The cable entry of a polycarbonate plug needs a nut that presses a rubber grommet tight round the cable and can be undone again for service.

The plug's neck has an internal M16 x 1.5 thread, 13.5 mm long from its mouth. Taking the mouth as datum, the nut first meets a steel thrust washer 8.5 mm inside; the washer is 14 mm across with a 9 mm hole. From there it must be able to advance at least 1 mm to squeeze the rubber. Cables are 6 to 8 mm in diameter.

Installers use an ordinary spanner. The plug sits on a hot solenoid coil, in air at up to 40 °C, and may be splashed with oil. Allow for 40,000 a year.

Oil, heat and a spanner suggest glass-filled nylon, PA6-GF30, and the volume pays for an injection mould. Two slides form the outside thread, so nothing has to unscrew.

The threaded shank is 10 mm long. When it meets the washer, 8.5 mm is in the neck and 1.5 mm remains under the head, which is the travel for squeezing the grommet. A 0.7 mm chamfer starts the thread.

The head is a hexagon 18 mm across flats, a common spanner size, and 4.5 mm high. Its overhang over the 16 mm thread stops the nut at the neck. One degree of taper lets it leave the mould.

The hole narrows from 10.6 mm at the washer to about 10.3 mm at the head, which is draft for the core. It clears an 8 mm cable and leaves 1.75 mm of wall under the thread.

The part in CadQuery (millimetres):

```python
"""Gland nut. z = 0 is its inner end, which meets the washer 8.5 mm inside the neck's mouth; z runs outward to the head.

NECK_X (the mouth) and GLAND_X (the nut's inner end) are measured along the neck from the middle of the plug.
"""

import cadquery as cq
from math import cos, radians, tan

DRAFT = 0.5
SLOPE = tan(radians(DRAFT))
THREAD_LEAD = 0.7
NECK_X = 29.5
NECK_THREAD = 13.5
THREAD_TIP = 0.25
THREAD_DEPTH = 1
GLAND_ROOT_D = 14.1
GLAND_D, GLAND_PITCH, GLAND_L, GLAND_AF, GLAND_HEAD, GLAND_GAP, CABLE_HOLE = 16, 1.5, 10, 18, 4.5, 1.5, 9
GLAND_X = NECK_X + GLAND_GAP - GLAND_L


def thread_groove(root_d, start, end):
    """The turns of a 60 degree groove about z; it opens outward from its root."""
    root, tip = root_d / 2, THREAD_TIP / 2
    mouth, half = root + THREAD_DEPTH, tip + THREAD_DEPTH * tan(radians(30))
    path = cq.Wire.makeHelix(GLAND_PITCH, GLAND_PITCH, root)
    turn = (
        cq.Workplane("XZ")
        .polyline([(root, -tip), (mouth, -half), (mouth, half), (root, tip)])
        .close()
        .sweep(cq.Workplane(obj=path), isFrenet=True)
    )
    return [turn.translate((0, 0, start + n * GLAND_PITCH)) for n in range(int((end - start) / GLAND_PITCH))]


gland = cq.Workplane("XY").circle(GLAND_D / 2).extrude(GLAND_L).edges("<Z").chamfer(THREAD_LEAD)
first = (NECK_X - NECK_THREAD - GLAND_X) % GLAND_PITCH - 2.5 * GLAND_PITCH  # half a pitch off the neck's groove
for turn in thread_groove(GLAND_ROOT_D, first, GLAND_L):
    gland = gland.cut(turn)

head = (
    cq.Workplane("XY")
    .workplane(offset=GLAND_L)
    .polygon(6, GLAND_AF / cos(radians(30)))
    .extrude(GLAND_HEAD, taper=2 * DRAFT)
)
length = GLAND_L + GLAND_HEAD
bore = cq.Solid.makeCone(CABLE_HOLE / 2 + 0.8, CABLE_HOLE / 2 + 0.8 - length * SLOPE, length)

result = gland.union(head).cut(cq.Workplane(obj=bore))
```
